Five aluminium tabs are TIG welded to turns of a transformer's outer winding layer, and run up its face to the coil's top. All but the topmost cross other turns on the way, and must stay insulated from them.

- Datum: the leg's axis, at the coil's mid-height. The winding ends 150 mm up, the coil's edge packing 160 mm up.
- The tabs are 6 mm wide, at 18, 6, -6, -18 and -30 mm to the rear.
- In that order, the middles of their turns lie at -26.8, 16.1, 58.9, 101.8 and 144.6 mm. Each turn is 10 mm high.
- At its tab, each of these turns is lifted 0.5 mm above the face.
- Turns are 3.75 V apart; the longest tab crosses 16.
- The part is in place during welding, then varnished, baked and kept in resin at up to 155 °C.
- 900 a year.

Welding heat decides the material. The voltage is small, 16 x 3.75 = 60 V at most, but the arc is struck right at the liner's edge. Aramid would char there; mica doesn't.

One sheet serves all five tabs. Its lower edge has five steps, each 12 mm wide, which leaves 3 mm on both sides of a tab. Every step ends at the top of the turn to which its tab is welded, so the weld is free and all turns above it are covered. The steps are 42.9 mm high, four times the turns' pitch of 10.71 mm. They also locate the liner, since each rests on a lifted turn.

The sheet is 0.5 mm thick, as much as those turns are lifted. The tabs thus lie flat on turn and liner alike. At the top it runs to the coil's end, 10 mm past the winding.

The stepped outline, 60 mm wide and about 182 mm high, is die cut in one stroke.

The model, in build123d:

```python
"""Tap liner. Mica under the tap tabs, wherever they cross other turns. Each step of its lower edge rests on a lifted turn; x runs to the rear from the leg's axis, and y up from the coil's mid-height."""

from build123d import *

LINE_VOLTS = 600
VOLTS_A_TURN = 3.75
TAP_VOLTS = (570, 585, LINE_VOLTS, 615, 630)
WINDING_H, PACKING_H = 300, 10
COIL_H = WINDING_H + 2 * PACKING_H
TAP_LIFT = 0.5
TAP_TURNS, PRIMARY_STRIP = [round(volts / VOLTS_A_TURN) for volts in TAP_VOLTS], (10, 2.65)
LAYER_TURNS = 28
TAP_HEIGHTS = [WINDING_H * (0.5 - (max(TAP_TURNS) - turns + 0.5) / LAYER_TURNS) for turns in TAP_TURNS]
TAB_PITCH = 12
TAB_OFFSETS = [(len(TAP_TURNS) / 2 - k) * TAB_PITCH for k in range(len(TAP_TURNS) + 1)]  # the start, then the taps


def span(u0, u1, v0, v1):
    """A rectangle between its edges."""
    return Face(Wire.make_polygon([(u, v) for u, v in ((min(u0, u1), v0), (max(u0, u1), v0), (max(u0, u1), v1), (min(u0, u1), v1))]))


with BuildPart() as liner:
    with BuildSketch():
        for offset, height in zip(TAB_OFFSETS[1:], TAP_HEIGHTS):
            add(span(offset - TAB_PITCH / 2, offset + TAB_PITCH / 2, height + PRIMARY_STRIP[0] / 2, COIL_H / 2))
    extrude(amount=TAP_LIFT)

result = liner.part
```
